A motor that runs either way round needs a cooling fan on the tail of its shaft. It draws air in through a grille behind it and sends it forwards, round its own rim, along the motor's fins.

Datum is the shoulder on the shaft. Behind it the shaft is 16 mm in diameter with a flat 6.5 mm from the centre, and a circlip sits 18.1 mm from the shoulder. The rear shield ends 4 mm ahead of the shoulder. The cowl is 159 mm inside and its grille is 44 mm behind the shoulder. Speed is up to 1,500 rpm, with frequent starts, in warm and damp air. The fan mustn't rattle on the shaft. 2,500 a year.

Because the motor reverses, the nine blades are straight and radial: they move the same air both ways. A 130 mm diameter leaves a 14.6 mm ring inside the cowl for the air to turn forwards, and a 30 mm height leaves 14 mm to the grille. A disc on the motor side makes the air go out over the rim.

It is injection moulded in PP-GF30, which stands damp and warmth and is light to start. Disc, hub and blade roots are about 2.5 mm, except for 4 mm at the hub's flat, so they cool fairly evenly. The blades thin towards their free edges with 0.8° of draft a side, and have 1 mm fillets at the disc.

The bore has the shaft's flat, so the fan can't slip round. Its first 8 mm has no draft and is 0.09 mm tight, which stops rattle. The rest opens slightly to release from the core pin. The 18 mm hub fills the space up to the circlip.

The model, in build123d:

```python
"""Fan."""

from build123d import *

FAN_D = 130
FAN_H = 30
FAN_BLADES = 9
FAN_BORE = 16
FAN_FLAT = 6.5
FAN_HUB_L = 18
FAN_WALL = 2.5
FAN_PRESS, FAN_SEAT_L = 0.09, 8


def outline(points, plane=Plane.XZ):
    """A sketch through points (u, v) or (u, v, corner radius)."""
    with BuildSketch(plane) as sketch:
        with BuildLine():
            Polyline([p[:2] for p in points], close=True)
        make_face()
        for u, v, radius in (p for p in points if len(p) == 3):
            fillet(sketch.vertices().sort_by_distance((u, v, 0))[0], radius)
    return sketch.sketch


def turned(profile, mode=Mode.ADD):
    """Revolves what lies between the axis and a profile of (r, z)."""
    revolve(outline([(0, profile[0][1]), *profile, (0, profile[-1][1])]), Axis.Z, mode=mode)


def drafted(sketch, length, angle, mode=Mode.ADD):
    """Extrudes a sketch with its sides leaning in."""
    solids = []
    for face in sketch.faces():
        base = Plane(face.center(), z_dir=face.normal_at() * length)
        prism = Solid.extrude(face, face.normal_at() * length)
        solids.append(prism.draft(prism.faces().filter_by(base, reverse=True), base, angle))
    add(solids, mode=mode)


hub, tip = FAN_BORE / 2 + FAN_WALL, FAN_D / 2
with BuildPart() as fan:
    with BuildSketch(mode=Mode.PRIVATE) as blades:
        with PolarLocations((hub + tip) / 2, FAN_BLADES):
            Rectangle(tip - hub + 2, FAN_WALL)
    drafted(blades.sketch, FAN_H, 0.8)
    turned([(tip, 0), (tip - 3, FAN_H)], Mode.INTERSECT)
    turned([(hub + 2, FAN_HUB_L - 2), (tip / 2, FAN_H)], Mode.SUBTRACT)
    turned([(tip, 0), (tip - 0.1, FAN_WALL), (hub + 0.4, FAN_WALL), (hub, FAN_HUB_L)])
    fillet(fan.edges().filter_by(GeomType.LINE).filter_by_position(Axis.Z, FAN_WALL - 0.1, FAN_WALL + 0.1), 1)
    with BuildSketch() as bore:  # the seat grips, so it has no draft
        Circle((FAN_BORE - FAN_PRESS) / 2)
        split(bisect_by=Plane.YZ.offset(FAN_FLAT - FAN_PRESS / 2), keep=Keep.BOTTOM)
    extrude(amount=FAN_SEAT_L, mode=Mode.SUBTRACT)
    drafted(Pos(Z=FAN_SEAT_L) * bore.sketch, FAN_HUB_L - FAN_SEAT_L, -0.6, Mode.SUBTRACT)

result = fan.part
```
